- Carries the worm stage that lifts a toy robot arm, on the outside of its brick tower.
- Datum: centre of the gear's axle, which lies along z; x to the rear, y up, z towards the tower.
- Tower: flat face at z = 5.1, with 7.6 mm peg holes, 4 mm deep, at (0, 10), (0, -10), (10, -30) and (30, -30).
- Gear: 42 mm outside, on a 5.9 mm cross axle; its hub begins at z = -5.1 and runs away from the tower.
- Worm: 22 mm outside, 29.8 mm long over its hubs, centred at (30, 0, -10) on an upright 5.9 mm cross axle that leaves downwards to the motor.
- Loads: 15 N along the worm, up or down, and about 6 N pushing worm and gear apart.
- Worm speed up to 500 degrees a second, for short runs, dry.
- Put on by a child's hands; 20,000 a year.

The worm and gear must keep their 30 mm centres even if the pegs are not fully home. So one piece bears both axles, and the mesh forces close inside it.

A 2.4 mm plate lies against the tower and plugs in by four hollow bosses. Two shelves, 3.2 mm thick, stand out from it, 30.0 mm apart at their roots. They bear the worm's axle at both ends and take the 15 N of thrust on their inner faces, with about 0.4 mm of end play after draft. A rear wall ties them, 1 mm clear of the thread. The gear's axle runs in a 9.7 mm tube that ends 0.2 mm short of the gear's hub, so the gear's middle stands only about 5 mm beyond its bearing; ribs join the tube to the shelves. All bores are 6.15 mm at their tightest, for the 5.9 mm axles.

Injection-moulded ABS is stiff enough and holds these distances. One slide passes through both shelves and forms their bores in line.

The part in CadQuery (millimetres):

```python
"""Worm frame. Plugs into the tower by four bosses. It bears the worm at both ends and the gear's axle (at the origin) beside the gear, so the forces of the mesh stay in one piece."""

from math import radians, tan
import cadquery as cq

PITCH = 10
THICK = 9.8
HALF, EDGE = THICK / 2, PITCH / 2  # from the middle of a cell to its face, and to where the next cell begins
DRAFT = 0.6
MOUTH = 7.6
RING_LENGTH = 2
SEAT = (PITCH - RING_LENGTH) / 2  # how far a peg enters a cell
LEAD_IN, LAND, FLARE = 0.3, 2.8, 0.05  # chamfer of a peg; the longest seat without draft; draft of a short bore, a side
MOUTH_LEAD, THROAT, RAMP, GROOVE = 2.2, 2.8, 0.3, 7.72  # behind its throat a mouth has a groove of 1.6%, from which the core pin strips
TUBE = 9.7  # outside of the wall round a hole
PRESS, PLAY = 0.09, 0.25
PEG, PEG_BORE = MOUTH + PRESS, 5.4
BEAD, BEAD_WIDE, PEG_SLIT = GROOVE + PRESS, 2.4, (1.2, 3)  # the beads of a peg span 0.21 more than a throat: twice the moulding tolerance
AXLE = 5.9
WALL = 1.6
SIDE = 2 * PITCH
WORM_LENGTH = 29.8
FRAME_PLATE, FRAME_SHELF, FRAME_RIB, FRAME_SPAN = 2.4, 3.2, 7, (8, 12, 6.5)  # worm frame; its shelves reach that far before, behind and beyond the worm's axis
HEAD_Z = 143
AXLE_Z = 173
SERVO_X = 50
WORM_Y = 40
WHEEL_X = 20


def spun(points):
    """A solid of revolution about z, from its (radius, z) outline."""
    return cq.Workplane("XZ").polyline(points).close().revolve(360, (0, 0, 0), (0, 1, 0))


def drafted(points, z, depth):
    """A drafted solid with sharp corners, from its outline at the height z down by depth."""
    outline = cq.Wire.makePolygon([cq.Vector(x, y, z) for x, y in points], close=True)
    end = outline.offset2D(-depth * tan(radians(DRAFT)), "intersection")[0].moved(cq.Location((0, 0, -depth)))
    return cq.Workplane(obj=cq.Solid.makeLoft([outline, end]))


def slit(size, tip):
    """A drafted slit along x that runs down into a peg from its tip."""
    return cq.Workplane("XY", origin=(0, 0, tip)).rect(PITCH, size[0]).extrude(-size[1], taper=DRAFT)


def peg_end(root):
    """A drafted peg from its root to its tip, which enters a cell at z = 0, with a bead at +y and at -y.
    It is hollow and slit into two legs."""
    tip, outer, inner = SEAT - 0.1, PEG / 2, PEG_BORE / 2
    foot = [(inner - FLARE, root), (outer + FLARE, root), (outer, MOUTH_LEAD)]
    beads = spun([(PEG - BEAD / 2, THROAT - RAMP), (BEAD / 2, THROAT + RAMP), (PEG - BEAD / 2, tip - LEAD_IN)])
    beads = beads.intersect(cq.Workplane("XY").box(BEAD_WIDE, PITCH, PITCH))
    peg = spun([*foot, (outer, tip - LEAD_IN), (outer - LEAD_IN, tip), (inner, tip)])
    return peg.cut(slit(PEG_SLIT, tip)).union(beads)


def boss():
    """A hollow peg on the +z face of a cell whose middle is the origin; drafted where the mould opens along it."""
    return peg_end(-0.4).translate((0, 0, EDGE))


WORM_AT = (SERVO_X - WHEEL_X, 0, SIDE + PITCH - WORM_Y)
FRAME_BOSSES = [(0, -PITCH), (0, PITCH), (WORM_AT[0], HEAD_Z - AXLE_Z), (WORM_AT[0] - SIDE, HEAD_Z - AXLE_Z)]


def screw_boss(root, end, outside):
    """A drafted boss from the height root to end."""
    return spun([(0, root), (outside / 2 + abs(end - root) / 80, root), (outside / 2, end), (0, end)])


before, behind, beyond = FRAME_SPAN
inner, back, bore = WORM_LENGTH / 2 + 0.1, HALF - FRAME_PLATE, (AXLE + PLAY) / 2
top, foot, front, rear = inner + FRAME_SHELF, HEAD_Z - AXLE_Z - HALF, WORM_AT[0] - before, WORM_AT[0] + behind + FRAME_PLATE
wall = WORM_AT[0] + behind  # inside of the wall that ties the shelves

plate = drafted(
    [(-HALF, top + 0.1), (-HALF, -top - 0.1), (PITCH - HALF, foot), (rear + 0.1, foot), (rear + 0.1, top + 0.1)],
    HALF,
    FRAME_PLATE,
)

# two shelves and the wall that ties them
shelves = drafted(
    [
        (front, -top), (rear, -top), (rear, top), (front, top),
        (front, inner), (wall, inner), (wall, -inner), (front, -inner),
    ],
    back,
    back + beyond - WORM_AT[2],
)

# ribs from the shelves to the bearing of the gear's axle
side = WALL / 2
rib_in, rib_out = inner + FRAME_SHELF / 2 - side, inner + FRAME_SHELF / 2 + side
ribs = drafted(
    [
        (-side, -rib_out), (front + 1, -rib_out), (front + 1, -rib_in), (side, -rib_in),
        (side, -side), (WORM_AT[0] - behind, -side), (WORM_AT[0] - behind, side), (side, side),
        (side, rib_in), (front + 1, rib_in), (front + 1, rib_out), (-side, rib_out),
    ],
    back,
    FRAME_RIB,
)

frame = plate.union(shelves).union(ribs).union(screw_boss(back, -HALF, TUBE))

# the floor between the shelves and ribs, and the two upright corners of the wall
floor = frame.faces("|Z").filter(lambda f: abs(f.Center().z - back) < 0.01).sort(lambda f: f.Area())[-1]
corners = frame.edges().filter(
    lambda e: -0.001 < e.Center().x - wall < 0.15 and WORM_AT[2] < e.Center().z < 0
)
frame = frame.newObject(floor.edges().vals() + corners.vals()).fillet(FRAME_PLATE / 2)

for x, y in FRAME_BOSSES:
    frame = frame.union(boss().translate((x, y, 0)))

axle_bore = spun([(0, -HALF), (bore, -HALF), (bore, LAND - HALF), (bore + 0.1, HALF - 2 * LEAD_IN), (bore + 2 * LEAD_IN, HALF), (0, HALF)])
worm_bore = spun([(0, -top), (bore, -top), (bore, top - 2 * LEAD_IN), (bore + 2 * LEAD_IN, top), (0, top)])
frame = frame.cut(axle_bore).cut(worm_bore.rotate((0, 0, 0), (1, 0, 0), 90).translate(WORM_AT))

result = frame
```
